This rib shapes the inner wing of a target aircraft and carries the skid on which the aircraft rests before launch.

Datum: the main spar's axis. That tube is 25 mm; a second one of 18 mm lies 180 mm behind it at the same height. A 12 mm cable run passes 212 mm behind and 3 mm up. The skid, 8 mm plate, lies against the inboard face with two M5 bolts, 128 and 178 mm ahead at datum height. Allow 150 N on it, up or down.

At the rib's outboard face the leading edge is 369 mm ahead and the trailing edge 432 mm behind. The section has NACA four-digit thickness, 51 mm above and 30 mm below a chord line 1 mm above the datum. Skins are 1.2 mm. Glass tape fills the first 14 mm. A foam float is glued to the outboard face. It may get wet. 120 a year.

The outline follows the skins, 1.35 mm inside their outer surface: 1.2 mm of skin and the rest glue. The wing tapers and sweeps back, and the laser cuts square, so I draw the rib to whichever face is smaller: the outboard one as far back as about the main spar, the inboard one behind that. Glue fills the difference at the other face.

Birch plywood bonds well to skins and tubes, and varnish keeps water out. I use 6 mm because of the skid. Each bolt takes 75 N, which is 2.5 MPa on 5 × 6 mm of wood. The area round both bolts stays solid.

The front is cut off 14.5 mm behind the leading edge, so the glass tape runs past without a break. At the rear the rib stops at about 89% of the chord, where the section gets too thin to be useful. The spar holes have 0.2 mm of play for glue. Four round holes lighten the web where no tube, bolt or cable is near.

The model, in build123d:

```python
"""Skid rib, in the aircraft's side view: x runs forward and y up, and the main spar's axis is at (-1310, 25)."""

import math
from build123d import *

UPPER, LOWER = 1, -1
DATUM, CLIMB, POD_DROP = (1241, 0, 1785), 20, 2
WING_Z, WING_DROOP = 30, 1.2
AIR = Pos(DATUM) * Rot(0, -CLIMB, 0)
POD = AIR * Rot(0, POD_DROP, 0)
BOND = 0.12
PLY = 6
PLY_THIN = 4
WING_APEX, WING_SWEEP, WING_TE = -822, 32, -1750
NOTCH = ((50, -1625), (200, WING_TE))  # the trailing edge runs forward to the engine
WING_TIP = 1060
WING_DEPTH = {UPPER: (58, 19), LOWER: (34, 12)}  # from the chord plane, at the centre line and at the tip
SKIN = 1.2
SPAR_Z = 25
MAIN_SPAR_X = -1310
REAR_SPAR_X = -1490
MAIN_SPAR_D = 25
REAR_SPAR_D = 18
LOOM_X, LOOM_Z, LOOM_D = -1522, 28, 12
TIP_SPAR_X, TIP_SPAR_Z, TIP_SPAR_TUBE = -1465, 14, (14, 1)
TAPE_REACH = 14
WING_BOLT = (-1200, -13)  # x and z on the pod
SKID_X = -1157
SKID_Y = 180
SKID_T = 8
SKID_BOLTS = 50
AILERON_X = -1680
AILERON_Y = 570
AILERON_L = 375
BOOM_Y = 377
HOUSING_PAD = 31
FLAP_EDGE = 0.6
COVE_LIP = 6
RIBS = {"Root rib": (138, PLY), "Skid rib": (SKID_Y + SKID_T / 2, PLY), "Inner boom rib": (BOOM_Y - HOUSING_PAD - PLY_THIN, PLY_THIN),
        "Outer boom rib": (BOOM_Y + HOUSING_PAD, PLY_THIN), "Bay rib": (AILERON_Y - 2 - PLY_THIN, PLY_THIN), "Servo rib": (760, PLY_THIN),
        "Aileron rib": (854, PLY_THIN), "Outer rib": (AILERON_Y + AILERON_L + 2, PLY_THIN)}
MAIN_SPAR_END = sum(RIBS["Bay rib"]) + 6
REAR_SPAR_END = sum(RIBS["Servo rib"]) + 6


def point(place, *at):
    """A point of a frame, in the frame above it."""
    return (place * Pos(*at)).position


def seen(place, spot):
    """A point of the frame above, in this frame."""
    return (place.inverse() * Pos(spot)).position


def steps(first, last, count):
    return [first + (last - first) * k / count for k in range(count + 1)]


def tan(degrees):
    return math.tan(math.radians(degrees))


def closed(*runs):
    """A wire through runs of points: a run of several is a curve, and straight lines link the runs."""
    edges = [Edge.make_spline(run, parameters=list(range(len(run)))) for run in runs if len(run) > 1]
    edges += [Edge.make_line(a[-1], b[0]) for a, b in zip(runs, runs[1:] + runs[:1]) if (a[-1] - b[0]).length > 1e-6]
    return Wire(edges)


def wing_le(y):
    return WING_APEX - y * tan(WING_SWEEP)


def wing_te(y):
    (y0, x0), (y1, x1) = NOTCH
    return max(x1, x0 + (x1 - x0) * (y - y0) / (y1 - y0))


def wing_point(s, y, face):
    """NACA four-digit thickness, deeper above than below, with a blunt trailing edge; s is the root of the share of the chord."""
    root, tip = WING_DEPTH[face]
    full = 2.969 * s - 1.26 * s ** 2 - 3.516 * s ** 4 + 2.843 * s ** 6 - 1.036 * s ** 8
    return Vector(wing_le(y) + (wing_te(y) - wing_le(y)) * s * s, y, face * ((root + (tip - root) * y / WING_TIP) * full + FLAP_EDGE * s * s))


def wing_z(x, y, face):
    share = (x - wing_le(y)) / (wing_te(y) - wing_le(y))
    return wing_point(math.sqrt(min(max(share, 0), 1)), y, face).Z


def wing_run(y, face, inset=0.0):
    """Points of one face from the leading edge to the trailing edge, that far inside the surface."""
    run = []
    for s in steps(0, 1, 18):
        here = wing_point(s, y, face)
        normal = (wing_point(s + 1e-4, y, face) - wing_point(s - 1e-4, y, face)).cross(here - wing_point(s, y - 0.1, face)).normalized() * -face
        run.append(here - Vector(normal.X, 0, normal.Z) * (inset / (normal.X ** 2 + normal.Z ** 2)))
    return run


def chord_plane_z(y):
    return WING_Z - y * tan(WING_DROOP)


name = "Skid rib"

inner, thickness = RIBS[name]
outer, level = inner + thickness, chord_plane_z(inner + thickness / 2)
runs = [[Vector(p.X, level + p.Z - face * max(0, face * (wing_z(p.X, outer, face) - wing_z(p.X, inner, face))))
         for p in wing_run(outer, face, SKIN + BOND + 0.03)[:18]] for face in (UPPER, LOWER)]
nose, holes = runs[0][0].X, []
if outer < MAIN_SPAR_END:
    holes += [(MAIN_SPAR_X, SPAR_Z, MAIN_SPAR_D + 0.2), (LOOM_X, LOOM_Z, LOOM_D)]
if outer < REAR_SPAR_END:
    holes += [(REAR_SPAR_X, SPAR_Z, REAR_SPAR_D + 0.2)]
if inner >= RIBS["Bay rib"][0]:
    holes += [(TIP_SPAR_X, TIP_SPAR_Z, TIP_SPAR_TUBE[0] + 0.2)]
if name == "Root rib":
    holes += [(*tuple(seen(AIR, point(POD, WING_BOLT[0], 0, WING_BOLT[1])))[::2], 8)]
if name == "Skid rib":
    holes += [(SKID_X + end * SKID_BOLTS / 2, SPAR_Z, 5.5) for end in (-1, 1)]
with BuildPart() as plate:
    with BuildSketch():
        add(Face(closed(runs[0], runs[1][::-1])))
        if name != "Root rib":
            with Locations((wing_le(outer) - TAPE_REACH - 0.5, 0)):
                Rectangle(100, 200, align=(Align.MIN, Align.CENTER), mode=Mode.SUBTRACT)  # the tape passes ahead of it
        if name in ("Servo rib", "Aileron rib"):
            with Locations((AILERON_X + COVE_LIP + 10.2, 0)):
                Rectangle(100, 100, align=(Align.MAX, Align.CENTER), mode=Mode.SUBTRACT)
        for x, z, d in holes:
            with Locations((x, z)):
                Circle(d / 2, mode=Mode.SUBTRACT)
        for x in range(round(nose) - 70, REAR_SPAR_X + 40, -62):  # lightening holes
            up, down = wing_z(x, outer, UPPER), wing_z(x, outer, LOWER)
            radius = min(round((up - down) / 2) - 12, 24)
            if radius > 6 and all(abs(x - at) > radius + d / 2 + 14 for at, _, d in holes):
                with Locations((x, round(level + (up + down) / 2))):
                    Circle(radius, mode=Mode.SUBTRACT)
    extrude(amount=thickness, dir=(0, 0, 1))

result = plate.part
```
